Top plate of an orbital shaker in an incubator; flask clamps are screwed to it. Datum: its middle.
- Takes twelve clamps for 500 ml flasks, each about 110 mm across with one central M4 screw that reaches 4.5 mm below the top face. Users also move clamps about.
- Lies on an aluminium carrier with M5 threads at (±120, ±60). The carrier has 8 mm holes at (0, 0), (0, -60) and (±60, ±60), and bearings at (0, 60) and (±150, -60) that spills must not reach.
- Carries 7.5 kg round a 25 mm circle at 300 rpm: 93 N sideways in all.
- Room, with that circle already taken off: 505 x 375 mm.
- Media spills, ethanol, up to 100 °C.
- 600 a year.

Twelve 110 mm clamps fit as four by three on a 60 mm grid, 120 mm apart. That needs 480 x 340 mm, with the outer clamps about 5 mm over the long edges.

The plate is 2.28 mm 304 stainless, with a 10 mm skirt folded down all round to stiffen it and turn the raw edge down. The outer row hangs past the carrier, 60 mm from its screws, but a third of 7.5 kg there bends the sheet with only 25 × 60 over 416 mm³, or 4 MPa.

In that sheet an M4 thread would have three turns. So the holes are drawn into collars 1.6 mm deeper, which gives 3.9 mm of thread; over the carrier the collars drop into its 8 mm holes. Turret punching makes holes and collars in one clamping, and folding follows.

There are 28 threaded holes. The grid leaves out the four places of the carrier's screws, which have 5.5 mm holes, and three more above or close beside the bearings, so nothing drips on them.

The part in CadQuery (millimetres):

```python
"""Table."""

from math import dist
import cadquery as cq

TABLE_W = 480
TABLE_L = 340
SKIRT = 10
HOLE_PITCH = 60
TABLE_T, TABLE_COLLAR = 2.28, 1.6
COVER_HOLE = 44
RIM_D = COVER_HOLE + 4
PINS = [(0, 60), (-150, -60), (150, -60)]  # the bearings' centres, from the table's middle
TABLE_SCREWS = [(x, y) for x in (-120, 120) for y in (-60, 60)]


def channel(span, length, t):
    """A folded sheet along x, with a skirt down each side; the inside radius of its bends is t."""
    y, bend = span / 2, 2 * t
    return (
        cq.Workplane("YZ")
        .moveTo(y, -SKIRT)
        .lineTo(y, -bend)
        .tangentArcPoint((y - bend, 0), relative=False)
        .lineTo(bend - y, 0)
        .tangentArcPoint((-y, -bend), relative=False)
        .lineTo(-y, -SKIRT)
        .lineTo(t - y, -SKIRT)
        .lineTo(t - y, -bend)
        .tangentArcPoint((bend - y, -t), relative=False)
        .lineTo(y - bend, -t)
        .tangentArcPoint((y - t, -bend), relative=False)
        .lineTo(y - t, -SKIRT)
        .close()
        .extrude(length / 2, both=True)
    )


def table_grid():  # no threaded hole within 48 mm of a bearing's centre
    return [
        (x, y)
        for x in range(-180, 181, HOLE_PITCH)
        for y in range(-120, 121, HOLE_PITCH)
        if (x, y) not in TABLE_SCREWS and all(dist((x, y), pin) > RIM_D for pin in PINS)
    ]


def table_sheet():
    along = channel(TABLE_L, TABLE_W - 4 * TABLE_T, TABLE_T)
    across = channel(TABLE_W, TABLE_L - 4 * TABLE_T, TABLE_T)
    return along.union(across.rotate((0, 0, 0), (0, 0, 1), 90))


# drawn collars give the M4 threads their length
collars = (
    cq.Workplane("XY")
    .pushPoints(table_grid())
    .circle((4 + TABLE_T) / 2)
    .extrude(-(TABLE_T + TABLE_COLLAR))
)

table = (
    table_sheet()
    .union(collars)
    .copyWorkplane(cq.Workplane("XY"))
    .pushPoints(table_grid())
    .hole(4)
    .pushPoints(TABLE_SCREWS)
    .hole(5.5)
)

result = table
```
